- Closes the cylinder of a pneumatic gripper and lies between it and the robot's adapter.
- Datum: joint face z = 0, adapter side up; angles from +x.
- Cylinder: 34 mm bore, 50.5 mm outside. Pressure 8 bar, 726 N.
- Piston: its rim rises to z −4.0; its 19 mm hub stops at z +0.9 on a 13 mm boss, with 670 N.
- Bought seals: O-ring 31.5 × 1.5 for the bore, 3 × 1 for each air port.
- Eight countersunk M3 × 8 screws, 6 mm heads, at radius 21.7: 330° ± 43.5°, 75.5°, 103° and 158°. Heads stay below the adapter face.
- Passing through: M4 screws at radius 22.5, 90°/210°/330°; 3 mm dowels at radius 23, 60°/240°, which locate in the cylinder body.
- M3 air ports at radius 20.2, 307.5° and 352.5°.
- 4 mm switches slide in from above at radius 21.8, 109° and 191°.
- 1,500 a year.

Nothing slides on this piece, so 6061-T6 turned from bar and anodised is enough. The holes and notches are drilled and milled afterwards.

A 3.6 mm spigot enters the bore and carries the large O-ring in a closed groove. The gland is (34 − 31.7) / 2 = 1.15 mm for a 1.5 mm cord, a squeeze of 0.35 mm. The joint can therefore seat metal to metal. The port seals sit in recesses 0.75 mm deep, squeezed by 0.25 mm.

A 20 mm pocket takes the piston's hub and leaves a 2.5 mm roof as its stop. The stop pressure is 670 N on about 64 mm² of boss, some 10 MPa.

The flange is 3.8 mm thick, so the screw heads sink 0.3 mm below its face. Their countersinks come within 0.15 mm of the chamfered rim, the thinnest place on the part. Dowel holes are 3.2 mm, so the cover never fights the dowels. Two open 5 mm notches let the switches in.

CAD program (CadQuery, mm):

```python
"""Cover. Its joint face lies on z = 0."""

import math
import cadquery as cq

JAW_ANGLES = (270, 30, 150)
FLAT_ANGLES = (330, 90, 210)
PORT_FLAT = FLAT_ANGLES[0]
BARREL_D = 50.5
EDGE = 0.2
M3 = (3, 0.5, 2.5)
MOUNT_R, MOUNT_CLEAR = 22.5, 4.3
DOWEL_R, DOWEL_D, DOWEL_CLEAR = 23, 3, 3.2  # the dowels pass the cover freely and fit in the housing
DOWEL_ANGLES = (PORT_FLAT - 90, PORT_FLAT + 90)
SENSOR_ANGLES = (JAW_ANGLES[2] - 41, JAW_ANGLES[2] + 41)
SENSOR_R = 21.8
NOTCH_W = 5
COVER_T = 3.8
RECESS_D, RECESS_DEPTH = 32.5, 0.4
SPIGOT_PLAY, SPIGOT_H, LEAD_IN = 0.08, 3.6, 0.3
HUB_ROOM_D, HUB_ROOM_H = 20, 0.9  # takes the piston's hub, which stops on its roof
SCREW_R = 21.7
SCREW_ANGLES = tuple(PORT_FLAT + side * a for a in (43.5, 75.5, 103, 158) for side in (1, -1))
SCREW_CLEAR, SCREW_SINK, SCREW_STEP = 3.4, 6.4, 0.3  # each countersink begins with an upright step
COVER_GROOVE_D = 31.7
COVER_GROOVE_W = 2
PORT_GROOVE_D = 5.2
PORT_GROOVE_H = 0.75
BORE_D = 34
SPIGOT_D = BORE_D - SPIGOT_PLAY
DIRECT_A, DIRECT_B = PORT_FLAT + 22.5, PORT_FLAT - 22.5
DIRECT_R = 20.2


def polar(r, angle):
    """The point r out along a direction."""
    return r * math.cos(math.radians(angle)), r * math.sin(math.radians(angle))


def around(r, angles):
    """Points on a circle."""
    return [polar(r, a) for a in angles]


rim, spigot, room, recess, floor = BARREL_D / 2, SPIGOT_D / 2, HUB_ROOM_D / 2, RECESS_D / 2, COVER_T - RECESS_DEPTH
groove = COVER_GROOVE_D / 2
groove_low, groove_high = (-SPIGOT_H - COVER_GROOVE_W) / 2, (-SPIGOT_H + COVER_GROOVE_W) / 2

cover = (
    cq.Workplane("XZ")
    .polyline([
        (0, HUB_ROOM_H), (room, HUB_ROOM_H), (room, LEAD_IN - SPIGOT_H), (room + LEAD_IN, -SPIGOT_H),
        (spigot - LEAD_IN, -SPIGOT_H), (spigot, LEAD_IN - SPIGOT_H),
        (spigot, groove_low), (groove, groove_low), (groove, groove_high), (spigot, groove_high),
        (spigot, 0), (rim - EDGE, 0), (rim, EDGE),
        (rim, COVER_T - EDGE), (rim - EDGE, COVER_T), (recess, COVER_T), (recess - RECESS_DEPTH, floor), (0, floor),
    ])
    .close()
    .revolve(360, (0, 0, 0), (0, 1, 0))
)

# U-shaped notches that are open to the rim
for angle in SENSOR_ANGLES:
    notch = (
        cq.Workplane("XY")
        .pushPoints([polar(SENSOR_R + (BARREL_D - NOTCH_W) / 2, angle)])
        .slot2D(BARREL_D, NOTCH_W, angle)
        .extrude(COVER_T)
    )
    cover = cover.cut(notch)

joint = cq.Workplane("XY")
top = cq.Workplane("XY", origin=(0, 0, COVER_T))
sink = cq.Workplane("XY", origin=(0, 0, COVER_T - SCREW_STEP))

cover = (
    cover
    .copyWorkplane(top).pushPoints(around(SCREW_R, SCREW_ANGLES)).circle(SCREW_SINK / 2).cutBlind(-SCREW_STEP)
    .copyWorkplane(sink).pushPoints(around(SCREW_R, SCREW_ANGLES)).cskHole(SCREW_CLEAR, SCREW_SINK, 90)
    .copyWorkplane(top).pushPoints(around(MOUNT_R, FLAT_ANGLES)).hole(MOUNT_CLEAR)
    .copyWorkplane(top).pushPoints(around(DOWEL_R, DOWEL_ANGLES)).cskHole(DOWEL_CLEAR, DOWEL_D + 2 * EDGE, 90)
)

# Direct ports
ports = around(DIRECT_R, (DIRECT_A, DIRECT_B))
cover = (
    cover
    .copyWorkplane(top).pushPoints(ports).hole(M3[0])
    .copyWorkplane(joint).pushPoints(ports).circle(PORT_GROOVE_D / 2).cutBlind(PORT_GROOVE_H)
)

result = cover
```
